The base valve of a small oil damper is a stack that has to be clamped through its middle, for life.

- Stack: 8.8 mm thick in all. From the top: a spacer 9 mm across and 1 mm thick, the valve body, six thin discs, and another such spacer. Holes are 6.1 mm.
- A loose check disc, 0.4 mm thick, lies round the upper spacer with a 12 mm wave spring on it. The fastener must hold that spring down and limit the disc's lift, without choking the oil that passes the disc's 17.5 mm edge in a 20 mm bore.
- Room: 11 mm above the stack; below it a hollow 2.3 mm deep at the centre.
- Load: up to 500 N pulling the stack apart, if the cylinder's rated 85 bar reached the lower discs.
- Clean oil. 200,000 a year.

Nobody will open this valve, so a solid rivet does the job and can't work loose as a nut could. It is cold headed from C10C steel, which is soft enough to close without cracking.

The shank is 6 mm, a free fit in the 6.1 mm holes. At 500 N it sees 500 / 28.3 = 18 MPa.

The head is 14 mm across and 1.5 mm thick. It covers the 12 mm wave spring with 1 mm to spare all round, and stops the check disc's lift. It leaves 3 mm a side to the 20 mm bore for the oil.

The closed end is 8.5 mm across and 1.5 mm high, which fits in the 2.3 mm hollow with 0.8 mm left. It takes about 3 mm of shank to form. Both outer edges are rounded by 0.5 mm.

The part in CadQuery (millimetres):

```python
"""Valve rivet."""

import cadquery as cq

EDGE = 0.5  # radius of both outer edges
STEM_D = 6
DISC_T = 0.2
DISCS = 6
SPACER_T = 1
STACK = DISCS * DISC_T
VALVE_T = 5.6
RIVET_HEAD_D, RIVET_HEAD_H, RIVET_TAIL_D, RIVET_TAIL_H = 14, 1.5, 8.5, 1.5
RIVET_GRIP = VALVE_T + STACK + 2 * SPACER_T

rivet = (
    cq.Workplane("XY")
    .circle(RIVET_HEAD_D / 2)
    .extrude(RIVET_HEAD_H)
    .faces("<Z")
    .workplane()
    .circle(STEM_D / 2)
    .extrude(RIVET_GRIP)
    .faces("<Z")
    .workplane()
    .circle(RIVET_TAIL_D / 2)
    .extrude(RIVET_TAIL_H)
    .faces("<Z or >Z")
    .edges()
    .fillet(EDGE)
)

result = rivet
```
